A drone's searchlight swings in a bent sheet yoke, and four of these parts hang the yoke under the payload plate. The plate's underside lies 92 mm above the lamp's pivot and the yoke's top 64 mm above it; both are 2 mm aluminium with matching 3.4 mm holes in a pattern of 20 x 64 mm. Lamp and yoke weigh about 0.49 kg, and with the beam level their weight hangs 12 mm ahead of the pattern's middle, beyond the front pair at 10 mm. So a landing at 15 g pulls down with 72 N, of which each front part takes 72 x 22 / 20 / 2 = 40 N, while the rotors shake it all the time. The lamp must come off for repair with one small key, and 120 parts are made a year.

What's left between plate and yoke is 28 mm, and that is the length. Long screws through loose tubes would do, but then the lamp falls apart when one is undone. I tap the post M3 at both ends instead, so either sheet can be unscrewed while the other stays put.

Each thread is 10 mm deep, and the drill goes 1.5 further. That leaves 5 mm of solid metal in the middle, so the two screws never meet. A short screw through the 2 mm sheet finds 8 mm of thread, ample for 40 N. Each screw has a nylon locking patch, as the rotors would shake a plain one loose. The post is round, so only one end is undone at a time: the other, still tight, keeps it from turning along.

The diameter of 8 mm follows from the joint: round the 3.4 mm hole and inside the chamfer it gives 34 mm² of face, and four such faces keep the yoke from rocking. It is turned from 6061 bar, with a 0.3 chamfer at each end so no burr lifts it off the sheet, and anodised black.

CAD program (OpenSCAD, mm):

```openscad
// Yoke post.

$fn = 96;

SHEET = 2;
PITCH = [[2, 0.4], [2.5, 0.45], [3, 0.5], [4, 0.7], [5, 0.8]];
LEAD_IN = 0.3;
POST_D = 8;
POST_THREAD = 10;
RAIL_Z = 306;
CLIP_D = 16;
TRAY_Z = RAIL_Z - CLIP_D / 2 - SHEET;
LAMP_AT = [-53, -55, 204];
YOKE_H = 64;
YOKE_POST_L = TRAY_Z - LAMP_AT[2] - YOKE_H;
eps = 0.01;

module drill(d, depth) {
    translate([0, 0, -depth])
        cylinder(d = d, h = depth + eps);
}

// A blind tapped hole, drilled three pitches deeper.
module tap(d, depth) {
    pitch = lookup(d, PITCH);
    drill(d, depth);
    drill(d - pitch, depth + 3 * pitch);
}

module pillar(length) {
    r = POST_D / 2;
    difference() {
        rotate_extrude()
            polygon([
                [0, 0],
                [r - LEAD_IN, 0],
                [r, LEAD_IN],
                [r, length - LEAD_IN],
                [r - LEAD_IN, length],
                [0, length]
            ]);
        translate([0, 0, length])
            tap(3, POST_THREAD);
        rotate([180, 0, 0])
            tap(3, POST_THREAD);
    }
}

pillar(YOKE_POST_L);
```
